- Floor of a 20 kg mobile fume extractor. It carries the castors and comes off for access to the fan.
- Datum: centre of its underside, 40 mm above the ground.
- The cabinet's walls, 466 x 266 outside, stand on it; their lower edge should be hidden. M4 threads in their inward lips lie at (±224, ±35).
- Four castors with M8 stems at (±203, ±119). Inside, a stiffening rail 40 x 260 runs under each pair of castor nuts, centred on x ±196.
- An M4 earth stud at (-130, 30).
- Rolling over thresholds knocks the castors sideways. With one wheel off the ground, three share the 200 N.
- The fan motor ends 32 above the floor sheet.
- Needed: 3,000 a year.

The walls stand directly on the floor sheet, so the cabinet's weight never hangs on screws. The four M4 screws hold only tray and castors when the machine is lifted. Their holes are 5 mm, to take up the scatter between two bent parts.

A rim 30 mm high runs round the outside and hides the walls' lower edge. The tray measures 470 x 270 mm, which leaves 0.8 mm a side for the coat and the bends. The rim also stiffens the floor against knocks on the castors, together with the rails. Its long sides cover the ends of the short ones, with a 0.2 mm seam.

It is 1.21 mm DC01 steel, laser-cut, with four bends. The rails are spot-welded in before powder coating. The castor holes are 9 mm for the M8 stems, and the stud is pressed into a 4 mm hole.

CAD program (CadQuery, mm):

```python
"""Base tray."""

import math

import cadquery as cq

WIDTH = 470
DEPTH = 270
SHEET = 1.21
BEND_R = 1.5
CORNER = BEND_R + SHEET
SKIRT = 30  # height of the rim
SEAM = 0.2
SHELL_W = WIDTH - 4
M4_HOLE = 4.5
M8_HOLE = 9
STUD_HOLE = 4
SCREW_IN = 9  # from a wall to the screws in its flange
BASE_SCREWS = [(x * (SHELL_W / 2 - SCREW_IN), y * 35) for x in (-1, 1) for y in (-1, 1)]
CASTOR_X, CASTOR_Y = 203, DEPTH / 2 - 16  # the extractor stands on a slope of 11 degrees with its two suction arms stretched level forward
CASTORS = [(x * CASTOR_X, y * CASTOR_Y) for y in (-1, 1) for x in (-1, 1)]
TRAY_EARTH_AT = (-130, 30)


def flange(height, span, leg):
    """A square bend, span long, on the edge x = 0 of a sheet on z = 0. Its leg stands up and may be longer."""
    s = math.sqrt(0.5)
    bend = (
        cq.Workplane("XZ")
        .moveTo(0, 0)
        .threePointArc((CORNER * s, CORNER * (1 - s)), (CORNER, CORNER))
        .lineTo(BEND_R, CORNER)
        .threePointArc((BEND_R * s, CORNER - BEND_R * s), (0, SHEET))
        .close()
        .extrude(span / 2, both=True)
    )
    upright = cq.Workplane("XY", origin=(BEND_R, 0, CORNER)).box(
        SHEET, leg, height - CORNER, centered=(False, True, False)
    )
    return bend.union(upright)


def holes(points, d):
    """Round holes through the sheet."""
    return cq.Workplane("XY", origin=(0, 0, -SHEET)).pushPoints(points).circle(d / 2).extrude(3 * SHEET)


def skirted_pan():
    """The floor with its rim: the long flanges cover the ends of the short ones."""
    length, width = WIDTH - 2 * CORNER, DEPTH - 2 * CORNER
    end = flange(SKIRT, width, DEPTH - 2 * (SHEET + SEAM)).translate((length / 2, 0, 0))
    side = flange(SKIRT, length, WIDTH).translate((width / 2, 0, 0))
    pan = cq.Workplane("XY").box(length, width, SHEET, centered=(True, True, False))
    for part, angle in ((end, 0), (end, 180), (side, 90), (side, 270)):
        pan = pan.union(part.rotate((0, 0, 0), (0, 0, 1), angle))
    return pan


result = (
    skirted_pan()
    .cut(holes(BASE_SCREWS, M4_HOLE + 0.5))
    .cut(holes(CASTORS, M8_HOLE))
    .cut(holes([TRAY_EARTH_AT], STUD_HOLE))
)
```
